A hydraulic damper slows the tilting of a glass lifter. Its rod ends in a fork, and this pin ties the fork to a fixed lug.

The fork is 36 mm wide over both cheeks, with a 16 mm gap in the middle and 16 mm bores. The lug is 15 mm thick and has a PTFE-lined bush of 16 mm bore over its full width. Normal load is 20.5 kN; the damper's relief valve lets it rise to 28.5 kN. The joint swings about 90° at each tilt, slowly, and is not greased.

The pin goes in from the left by hand and must come out again for service, with the right-hand end reachable only from the front. Rain reaches it. 150 a year.

Bending governs here, not shear. At 28.5 kN each fork cheek pushes with 14.25 kN, 9.25 mm from the middle of its half of the lug's load: 132 N·m on a 15.9 mm pin is 334 MPa. That is almost the yield of S355, so the pin is turned from heat-treated 42CrMo4 bar. Shear is only 72 MPa. Zinc plating keeps off rust.

The shank is 15.9 mm, 0.1 mm under the bores, so it slides in by hand and turns easily in the lining. A head of 22 × 5 mm stops it on the left.

On the right a groove, 12 mm in diameter and 1.4 mm wide, takes a clip that is pushed on from the front. It starts 36.5 mm from the head, which leaves 0.5 mm of end play over the fork. Beyond it, 4 mm of full diameter backs the clip, with a 1 mm chamfer to lead the pin in.

CAD program (CadQuery, mm):

```python
"""Fork pin."""

import cadquery as cq

DAMPER_PIN, DAMPER_PIN_PLAY, DAMPER_PIN_HEAD = 16, 0.1, (22, 5)
CLIP_GROOVE, CLIP_T = 12, 1.3  # DIN 6799
FORK_W = 36
PIN_TIP = 4

grip = FORK_W
d = DAMPER_PIN - DAMPER_PIN_PLAY
head_d, head_t = DAMPER_PIN_HEAD

result = (
    cq.Workplane("XY", origin=(0, 0, -head_t))
    .circle(head_d / 2).extrude(head_t)
    .faces(">Z").workplane().circle(d / 2).extrude(grip + 0.5)
    .faces(">Z").workplane().circle(CLIP_GROOVE / 2).extrude(CLIP_T + 0.1)
    .faces(">Z").workplane().circle(d / 2).extrude(PIN_TIP)
    .faces("<Z or >Z").edges().chamfer(1)
)
```
